Twelve small pistons hang under a drive bar in a hand pipette. One part has to hold them all up against the bar, with no end play, yet free to shift sideways by about 0.1 mm.

Datum: the bar's underside and the centre of the row.
- The bar is 106 mm long and 16 mm wide. Its ends follow an 8 mm radius about x ±47 mm and are cut flat at x ±53 mm.
- Pistons stand at 9 mm pitch on the centre line. Their 4 mm heads project 0.15 mm below the bar; under each is a neck 2.6 mm across and 1.2 mm long.
- Frame posts, 4 mm across, pass through the bar at x ±27, y ±5.1 mm and must not be touched.
- The bar can be tapped M2 wherever it is solid.
- There is 3 mm of room below the bar at the end of its stroke.
- Each seal drags its piston with about 0.1 N.
- Steam at 121 °C; 3,000 a year.

One flat comb does the work of twelve fastenings. I cut it by laser from 0.2 mm 301 spring strip: at 3,000 a year a stamping tool is hard to justify, and a flat part needs no bending.

The comb is 105 mm long and 10 mm wide. Twelve slots, 2.8 mm wide and open to one side, slip round the 2.6 mm necks. The heads project 0.15 mm, so each fork is pushed down by that amount and presses its piston against the bar.

Slots 3 mm wide separate the forks, so that each bends on its own. At x ±27 this slot is left out: the notch that clears the post already cuts the spine there, and a slot would part the strip. The two forks beside it stay joined and bend together.

Seven 2.2 mm holes take M2 screws along the spine, so every fork has a screw beside it. The holding force should be measured on the first strips.

The part in FreeCAD (millimetres):

```python
"""Piston clip. A comb whose forked fingers press the pistons' heads against the bar.

z = 0 is the clip's lower face; its upper face, at z = 0.2, lies against the bar's underside.
"""

import FreeCAD as App
import Part
from FreeCAD import Vector

CHANNELS, PITCH = 12, 9  # mates: pitch 9 of tip racks and 96-well plates
ROW = [PITCH * (i - (CHANNELS - 1) / 2) for i in range(CHANNELS)]
FLAT_W = 16
PASS_D = 4.5
BAR_L = 106
POST_X = 27
POST_Y = 5.1
POSTS = [(sx * POST_X, sy * POST_Y) for sx in (-1, 1) for sy in (-1, 1)]
CLIP_T, CLIP_TIP, CLIP_ROOT, CLIP_SLOT, CLIP_GAP, CLIP_HOLE = 0.2, -2.5, 3, 2.8, 3, 2.2
CLIP_SCREWS = [(x, 5.5) for x in (-45, -36, -18, 0, 18, 36, 45)]  # one beside every finger
SLEEVE_L = 114
SLEEVE_W = 20
END_X = (SLEEVE_L - SLEEVE_W) / 2


def slot(x1, y1, x2, y2, width):
    """A round-ended slot, as thick as the clip, between two end centres."""
    a, b = Vector(x1, y1, 0), Vector(x2, y2, 0)
    d = (b - a) * (width / 2 / (b - a).Length)
    n = Vector(-d.y, d.x, 0)
    edges = [
        Part.LineSegment(a - n, b - n).toShape(),
        Part.Arc(b - n, b + d, b + n).toShape(),
        Part.LineSegment(b + n, a + n).toShape(),
        Part.Arc(a + n, a - d, a - n).toShape(),
    ]
    return Part.Face(Part.Wire(edges)).extrude(Vector(0, 0, CLIP_T))


clip = Part.makeBox(BAR_L - 1, 7.5 - CLIP_TIP, CLIP_T, Vector(-(BAR_L - 1) / 2, CLIP_TIP, 0))
clip = clip.common(slot(-END_X, 0, END_X, 0, FLAT_W))

cuts = [slot(x, 2 * CLIP_TIP, x, 0, CLIP_SLOT) for x in ROW]
cuts += [
    slot(x + PITCH / 2, 2 * CLIP_TIP, x + PITCH / 2, CLIP_ROOT - CLIP_GAP / 2, CLIP_GAP)
    for x in ROW[:-1]
    if abs(x + PITCH / 2) != POST_X
]
cuts += [slot(x, y, x, y + 6, PASS_D) for x, y in POSTS if y > 0]
cuts += [Part.makeCylinder(CLIP_HOLE / 2, CLIP_T, Vector(x, y, 0)) for x, y in CLIP_SCREWS]

result = clip.cut(cuts)
Part.show(result)
```
